A fighting robot's forearm hangs from both ends of its elbow joint. This piece takes one end, the hub at y 21, and leads down to a plate that carries the fist.

Datum: the elbow axis at the arm's middle; x outward, y toward this hub, z up, in mm.
- Hub: disc 20, eight M2 threads on a 14 circle, spigot 9 x 1. On the right arm it is the servo's driven horn; on the left it is an idler hub, which turns freely and has no spigot.
- The fist's plate is 3 thick. Its inner face passes x 1 at z -113 and leans outward by 6° going up. It has M2.5 threads at y 15.5, 58.5 and 69.5 up the slope from there. A cable tie can go round it 11.5 up.
- A blow of 12 N along x lands 196 below the axis. A second piece holds the plate from the other hub, but only the driven hub resists turning: on the right arm this piece takes the whole moment there.
- The arm is swung fast, so keep it light.
- Four a year.

The blow bends the forearm in the plane of the hub's face, so a flat strip on edge is the lightest answer. It is 20 mm wide at the hub and narrows to 2 mm at the tip, where the fist's plate takes over. Its outer edge slants by 6° and lies along that plate.

On the driven hub the piece takes all of 12 N x 196 mm, which is 2,352 N mm. Through the hub's holes, 1.5 mm sheet has a section modulus of 58 mm³, hence 41 MPa.

For the screws a flange, 20 mm long and 10.5 mm high, is bent inward off the outer edge, with two 2.9 mm holes. They are drilled after bending, and leave room for the bend's error. Notches beside the flange keep the edge from tearing. The lower one leaves 8 mm of width and is the weakest place: with the whole blow on this piece, 12 N x 136 mm over 16 mm³ gives 102 MPa. 5052-H32 yields at about 190 MPa. The narrow tip is held by the cable tie.

5052 aluminium takes the tight bend. It is laser-cut, bent and tumbled.

CAD program (build123d, mm):

```python
"""Mirrored blade."""

import math
from build123d import *

FOREARM = 113  # elbow to the tips of the blades
SERVO_H = 32.5
HUB_RISE = 4.75
PILOT_D = 9
HUB_CIRCLE, HUB_HOLES = 14, 8
HUB_FACE = SERVO_H / 2 + HUB_RISE
ALL_EIGHT = range(0, 360, 360 // HUB_HOLES)
M2_5 = 2.9
M2_CLOSE = 2.2  # in flat metal
HUB_BORE = PILOT_D + 0.2
SHEET, BEND_R = 1.5, 1.5  # bent aluminium
BLADE_R, BLADE_TIP, BLADE_TAPER = 10, 1, 6  # hub radius, half width of the tip, slant of the outer edge in degrees
BLADE_FLANGE, BLADE_FLANGE_H = (54, 74), 10.5  # from the tip, along the outer edge
BLADE_SCREWS = [(15.5, 58.5), (15.5, 69.5)]


def sin(angle):
    return math.sin(math.radians(angle))


def cos(angle):
    return math.cos(math.radians(angle))


def outline(points):
    """A face through corners (x, y) or (x, y, radius)."""
    with BuildSketch() as shape:
        area = sum(a[0] * b[1] - a[1] * b[0] for a, b in zip(points, [*points[1:], points[0]]))
        Polygon(*[p[:2] for p in points][:: 1 if area > 0 else -1], align=None)
        for p in points:
            if len(p) > 2:
                fillet(shape.vertices().sort_by_distance((*p[:2], 0))[0], p[2])
    return shape.sketch


def front_plane(y):
    """Across the robot at y: sketch x and y are x and z, and its normal points forward."""
    return Plane.XZ.offset(-y)


def bore(plane, spots, diameter, depth, lead_in=0.0):
    """Holes into the part being built, from a plane whose normal points out of it."""
    with Locations(plane), Locations(*spots):
        Cylinder(diameter / 2, depth, align=(Align.CENTER, Align.CENTER, Align.MAX), mode=Mode.SUBTRACT)
        if lead_in:
            Cone(diameter / 2, diameter / 2 + lead_in, lead_in, align=(Align.CENTER, Align.CENTER, Align.MAX), mode=Mode.SUBTRACT)


def hub_spots(angles=ALL_EIGHT, diameter=HUB_CIRCLE):
    return [(diameter / 2 * cos(a), diameter / 2 * sin(a)) for a in angles]


def facing(origin, z_dir, x_dir=None):
    return Plane(origin=origin, z_dir=z_dir, x_dir=x_dir)


def flange(plane, length, height):
    """A right-angled sheet flange. The plane's origin is where the bend starts on the inside of the sheet,
    its x leads out of the sheet, its y is the way the flange stands, and the bend runs along its normal."""
    with BuildSketch(plane) as section:
        add(outline([(-0.3, -SHEET), (BEND_R + SHEET, -SHEET, BEND_R + SHEET), (BEND_R + SHEET, height - SHEET), (BEND_R, height - SHEET), (BEND_R, 0, BEND_R), (-0.3, 0)]))
    extrude(section.sketch, amount=length, dir=plane.z_dir)


def loop_plane():
    """The inner face of the fist's plate, on the blades' outer edges: x is fore and aft, y runs up from their tips."""
    return facing((BLADE_TIP, 0, -FOREARM), (cos(BLADE_TAPER), 0, -sin(BLADE_TAPER)), (0, 1, 0))


def blade_point(along, inward):
    """x and z of a point measured from the tip along the blade's outer edge, and in from it."""
    p = loop_plane().from_local_coords((0, along, -inward))
    return p.X, p.Z


def blade_outline():
    low, high = BLADE_FLANGE
    back, relief = BEND_R + SHEET, BEND_R + 1.5 * SHEET
    shoulder = (BLADE_R - BLADE_TIP) / sin(BLADE_TAPER)
    edge = [(0, 0), (low - SHEET, 0), (low - SHEET, relief), (low, relief), (low, back), (high, back), (high, relief), (high + SHEET, relief), (high + SHEET, 0), (shoulder, 0)]
    with BuildSketch() as blade:
        add(outline([(-BLADE_TIP, -FOREARM), *[blade_point(*p) for p in edge], (BLADE_R, 0), (-BLADE_R, 0)]))
        Circle(BLADE_R)
        Circle(HUB_BORE / 2, mode=Mode.SUBTRACT)
        with Locations(*hub_spots()):
            Circle(M2_CLOSE / 2, mode=Mode.SUBTRACT)
    return blade.sketch


def make_blade():
    """The piece for the other hub, at y -21; this part is its mirror image."""
    loop = loop_plane()
    x, z = blade_point(BLADE_FLANGE[0], BEND_R + SHEET)
    with BuildPart() as blade:
        with BuildSketch(front_plane(-HUB_FACE)):
            add(blade_outline())
        extrude(amount=SHEET)
        flange(facing((x, -HUB_FACE, z), loop.y_dir, loop.z_dir), BLADE_FLANGE[1] - BLADE_FLANGE[0], BLADE_FLANGE_H)
        bore(loop, [(-x, y) for x, y in BLADE_SCREWS], M2_5, SHEET)
    return blade.part


with BuildPart() as blade:
    add(mirror(make_blade(), about=Plane.XZ, mode=Mode.PRIVATE))

result = blade.part
```
